This piece anchors a soft air-driven finger in its holder and lets the air in. Datum: x toward the tip, z up from the gripping face.

At x = 5.5 it meets the next length of strip, 14 wide and 3 thick, with a 1.4 mm air passage at z = 1.5. That length carries two pegs at y = ±4, z = 1.5: 1.4 mm across, 1.5 long, 8° taper. Half the first cell stands on your piece. Its opening, 3.1 x 12.2 with R1.1 corners, is centred at x = 2.95; a 3 mm port belongs at x = 5.5.

Two holders share your design; the tighter one's pocket is 14.4 wide and starts at x = −16.2. Its floor lies at z = −1.5 as far as x = −5, then climbs at 45° to z = 0. A presser comes down to z = 4.2. Behind the pocket is a recess 6 wide, as far as x = −18.4. The supply tube is 3 mm outside. Pull is up to 29 N, pressure 2.2 bar. Cuts must heal at 90 °C or less. Ninety a year.

I use Diels-Alder rubber, which heals at 80 °C and fuses to the cell and the next length in the same heat. It is pressed on end, so one plate's pin forms the tube's socket and the other's the passage.

A 3 mm tube can't enter a 3 mm strip. From x = −16 to −5 the root is therefore 6 mm thick, 1.5 more on each face, with 45° ramps back to the strip. The lower ramp locks behind the pocket's, so the finger can't pull out. The upper face stands at z = 4.5, and the presser squeezes it by 0.3 mm.

The socket is 3.1 mm wide and 10 deep, 2 of that in a tapered collar that starts at 5.6 mm and fits the recess. The weakest section is at the port, where 29 N acts on about 14 x 3 − 5 = 37 mm², or 0.8 MPa.

A plinth 0.6 mm high fills the cell's opening, which locates the cell and laps its seam. Half the port and two peg holes finish the front end.

CAD program (CadQuery, mm):

```python
"""Strip root."""

import cadquery as cq

PITCH = 11
WIDTH = 14
STRIP_T = 3
SLOT = 0.6  # between two cells: their walls close it as soon as they swell
CELL_L = PITCH - SLOT
CELL_R = 2
CELL_WALL, BROAD_WALL = 0.9, 1.1  # sides and crown, and the two walls that swell
RIB_T = 2
PEG_D, PEG_L, PEG_SPAN, PEG_TAPER = 1.4, 1.5, 8, 8  # two pegs line each length of the strip up with the next
PLINTH_H, PLINTH_LEAD = 0.6, 0.3  # locates the cell and laps its seam
PASSAGE_D, PORT_D = 1.4, 3  # the air passage along the strip and its port to each cell
TAIL_L = 16
BOSS_L, BOSS_STEP = 11, 1.5  # the root is a dovetail, thicker by one step on each face
SOCKET_D, SOCKET_L = 3.1, 8  # the tube is cemented in with a solution of the finger's own polymer
BEAD_D, BEAD_L, BEAD_TAPER = 5.6, 2, 15  # the collar round the tube's foot
EDGE = 0.3
SEAM_X = PITCH / 2
CHAMBER_L = (CELL_L - RIB_T) / 2 - BROAD_WALL
BOSS_END = BOSS_L - TAIL_L

plinth = (
    cq.Workplane("XY", origin=(SEAM_X - (CHAMBER_L + RIB_T) / 2, 0, STRIP_T))
    .rect(CHAMBER_L, WIDTH - 2 * CELL_WALL)
    .extrude(PLINTH_H)
    .edges("|Z")
    .fillet(CELL_R - CELL_WALL)
    .faces(">Z")
    .edges()
    .chamfer(PLINTH_LEAD)
)

bead = (
    cq.Workplane("ZY", origin=(-TAIL_L, 0, STRIP_T / 2))
    .circle(BEAD_D / 2)
    .extrude(BEAD_L, taper=BEAD_TAPER)
)

root = (
    cq.Workplane("XZ")
    .polyline([
        (-TAIL_L, -BOSS_STEP),
        (BOSS_END, -BOSS_STEP),
        (BOSS_END + BOSS_STEP, 0),
        (SEAM_X, 0),
        (SEAM_X, STRIP_T),
        (BOSS_END + BOSS_STEP, STRIP_T),
        (BOSS_END, STRIP_T + BOSS_STEP),
        (-TAIL_L, STRIP_T + BOSS_STEP),
    ])
    .close()
    .extrude(WIDTH / 2, both=True)
    .union(plinth)
    .union(bead)
)

# air passage, port and peg holes
root = (
    root.copyWorkplane(cq.Workplane("YZ", origin=(SEAM_X, 0, STRIP_T / 2)))
    .hole(PASSAGE_D)
    .copyWorkplane(cq.Workplane("XY", origin=(SEAM_X, 0, STRIP_T + PLINTH_H)))
    .hole(PORT_D, PLINTH_H + STRIP_T / 2)
    .copyWorkplane(cq.Workplane("ZY", origin=(SEAM_X, 0, STRIP_T / 2)))
    .pushPoints([(0, -PEG_SPAN / 2), (0, PEG_SPAN / 2)])
    .circle(PEG_D / 2)
    .cutBlind(PEG_L, taper=PEG_TAPER)
)

# tube socket
root = (
    root.copyWorkplane(cq.Workplane("ZY", origin=(-TAIL_L - BEAD_L, 0, STRIP_T / 2)))
    .cskHole(SOCKET_D, SOCKET_D + 2 * EDGE, 90, BEAD_L + SOCKET_L)
)

result = root
```
